The cylinder at a robot's knee has 11 mm more stroke than the joint may use. A sleeve on its rod has to take that away at the extended end, and also soften the stop. One cylinder, one sleeve a year.

The rod is 9.96 mm thick. The sleeve sits against the piston's nose, which stands 7.5 mm proud of the piston's face. Opposite is the end cap. In it is a bronze pocket 23 mm across and 8 deep, and its last millimetre is wider. Without the sleeve the piston's face would stop on the cap's face. With it, the sleeve should stop on the pocket's floor. Oil caught in the pocket should escape only through a gap of about 0.02 mm all round, which brakes the piston.

Speed is up to 120 mm/s, and the end force up to 10 kN with cold oil.

Length comes first. The sleeve must bridge the lost 11 mm and the pocket's 8 mm, less the 7.5 mm of nose behind it: 11.5 mm.

The outside is 22.96 mm, which leaves 0.02 mm a side in the pocket. That gap is the brake, so the diameter needs care on the lathe. So does the bore: both are turned in one chucking, as a sleeve that sits off centre would bind in the pocket. A 0.3 mm bevel at the leading end finds the pocket's mouth.

The bore is 10 mm, a close fit on the rod, with a 0.5 mm bevel at the piston's end. The sleeve is glued there, so it also follows the piston back out.

Phosphor bronze is no harder than the pocket, so it won't cut into it if the rod leans to one side. At 10 kN the ring's section of 335 mm² carries 30 MPa, which is little for it.

CAD program (OpenSCAD, mm):

```openscad
// Stop tube 11.

$fn = 96;

LEAD_IN = 0.5;

LARGE_RAM_NOSE = 7.5;
ROD_D = 10;
CUSHION_D = 23;
CUSHION_DEPTH = 8;
CUSHION_PLAY = 0.02;
CUSHION_LEAD = 0.3;
STOP_TUBE = 11;  // on the rod: it ends the stroke where the joint's range ends

r = ROD_D / 2;
cushion_r = CUSHION_D / 2 - CUSHION_PLAY;
length = STOP_TUBE + CUSHION_DEPTH - LARGE_RAM_NOSE;

rotate_extrude()
    polygon([
        [r + LEAD_IN, 0],
        [cushion_r, 0],
        [cushion_r, length - CUSHION_LEAD],
        [cushion_r - CUSHION_LEAD, length],
        [r, length],
        [r, LEAD_IN]
    ]);
```
